- Job: ties the foot of a counter-top robot arm to a café counter.
- Datum: the foot's centre, with the arm's cable leaving at 0°.
- Foot: 149 mm across and 7 mm thick at its screws. It takes four M8 × 16 screws on a 132 mm circle at 45°, 135°, 225° and 315°, and two 8 mm dowels, 16 mm long, on the same circle at 60° and 300°. The dowels stand 5 mm into the foot.
- Counter: flat, fixed from above with M6 screws whose places are free. The plate is screwed down before the arm is set on it, and the cable then lies across the surface.
- Load: 150 N m of overturning in any direction, and 20 kg.
- Room: a 250 mm circle.
- Splashes of water and coffee.
- 3,000 a year.

The foot's own screw circle is only 132 mm and needs metal threads, which a counter doesn't offer. A disc gives both the threads and a wider stance.

I make it 220 mm across, turned from 6061 and drilled. Three M6 screws on a 190 mm circle lie outside the 149 mm foot. Two of them can still be reached with the arm in place; the third is then under the cable. Tilting about the disc's edge, 150 N m pulls the most loaded one with about 620 N, which is light for an M6. Their heads are countersunk, so the cable crosses a flat surface.

The thickness is 12 mm. An M8 × 16 screw reaches 9 mm into it below the foot, a little over its own diameter, and the dowels sit 11 mm deep. The dowel holes are 7.98 mm for a press fit, so the dowels stay in the plate when the arm is lifted off. Both rims have a 0.5 mm chamfer.

CAD program (CadQuery, mm):

```python
"""Mounting plate."""

import cadquery as cq

PRESS = 0.02
CLEARANCE = {2: 2.4, 2.5: 2.9, 3: 3.4, 4: 4.5, 6: 6.6, 8: 9}
MOUNT_D, MOUNT_T, MOUNT_BOLT_D = 220, 12, 190
FOOT_BOLT_D = 132
FOOT_DOWEL = 8

plate = (
    cq.Workplane("XY")
    .circle(MOUNT_D / 2)
    .extrude(MOUNT_T)
    .edges("%CIRCLE")
    .chamfer(0.5)
    .faces(">Z")
    .workplane(origin=(0, 0, MOUNT_T))
    .polarArray(FOOT_BOLT_D / 2, 45, 360, 4)
    .hole(8)
    .polarArray(FOOT_BOLT_D / 2, 60, 240, 2)  # the cable leaves along +x
    .hole(FOOT_DOWEL - PRESS)
    .polarArray(MOUNT_BOLT_D / 2, 0, 360, 3)  # to the counter
    .cskHole(CLEARANCE[6], 13.5, 90)
)

result = plate
```
